Three of these sit on a 15 mm cross shaft that folds a robot's conveyor through 90 degrees: an actuator pushes or pulls one with up to 1,000 N, and the other two drive links; 600 a year. From the shaft's axis, an 8 mm pin lies 70 mm out, in line with a round-ended C45 key 5 mm wide that stands 2 mm out of the shaft and, for the lever that stands alone, starts level with its face, and one pin passes through two neighbouring levers. Along the shaft they have 14 mm each, including clearance. When the conveyor is down, a round stop bears on the edge of each of the two that drive links, 45 mm out, with up to 980 N, and inductive switches sense one of these 28 mm out.

The key is the tight spot, not the arm. If the link farther from the actuator jams, its lever must pass on the full 1,000 x 0.07 = 70 N m, so the key presses with 70 / 0.0075 = 9,300 N. The shaft space allows a 12 mm thick lever with 2 mm clearance. The key's round end leaves 9.5 x 2 mm of that in full contact, which gives 490 MPa. Mild steel would yield there, and so would annealed 42CrMo4, so I use 42CrMo4 plate quenched and tempered, which yields at about 750 MPa; in such a jam the C45 key would be the first to give.

The outline is cut by laser from plate: a 16 mm radius round the shaft, 12 mm round the pin, joined by straight tangents that give the stop a flat edge to meet. Beside the hub the section is about 30 by 12 mm and bending reaches 30 MPa; across the bore and the set screw's hole it is about 60.

Both bores are reamed and the keyway broached toward the pin, so that all three levers line up and one pin passes through two of them. An M5 set screw, square to the keyway, keeps the lever from wandering along the shaft. One shape serves all three places.

The part in FreeCAD (millimetres):

```python
"""Lever. Keyed to the cross shaft: two lift the flap, a third is the actuator's crank."""

import math

import FreeCAD as App
import Part
from FreeCAD import Vector

UP = Vector(0, 0, 1)


def sin(angle):
    return math.sin(math.radians(angle))


def cos(angle):
    return math.cos(math.radians(angle))


CRANK = 70
CROSS_D = 15
EYE_R = 12
HUB_R = 16
LEVER_T = 12
KEY_W = 5
HUB_KEYWAY = 9.9
CLEVIS_D = 8
LEVER_TAPER = math.degrees(math.asin((HUB_R - EYE_R) / CRANK))


def drill(shape, table):
    """Cuts those holes in the shape; threads stand at their major diameter."""
    for d, point, way, depth in table:
        shape = shape.cut(Part.makeCylinder(d / 2, depth + 0.5, point - way * depth, way))
    return shape


def tapered_link(length, big_r, small_r):
    """Two round ends, at the origin and at x = length, joined by tangents."""
    angle = math.degrees(math.asin((big_r - small_r) / length))
    a, b, c, d = [Vector(x + r * sin(angle), s * r * cos(angle), 0) for x, r, s in ((0, big_r, -1), (length, small_r, -1), (length, small_r, 1), (0, big_r, 1))]
    return Part.Face(Part.Wire([
        Part.LineSegment(a, b).toShape(),
        Part.Arc(b, Vector(length + small_r, 0, 0), c).toShape(),
        Part.LineSegment(c, d).toShape(),
        Part.Arc(d, Vector(-big_r, 0, 0), a).toShape(),
    ]))


LEVER_HOLES = [
    (CROSS_D, Vector(0, 0, LEVER_T), UP, LEVER_T),
    (CLEVIS_D, Vector(CRANK, 0, LEVER_T), UP, LEVER_T),
    (5, Vector(0, HUB_R / cos(LEVER_TAPER), LEVER_T / 2), Vector(0, 1, 0), HUB_R - 4)]

lever = tapered_link(CRANK, HUB_R, EYE_R).extrude(UP * LEVER_T)
lever = drill(lever, LEVER_HOLES)
lever = lever.cut(Part.makeBox(HUB_KEYWAY, KEY_W, LEVER_T, Vector(0, -KEY_W / 2, 0)))

result = lever.removeSplitter()
Part.show(result)
```
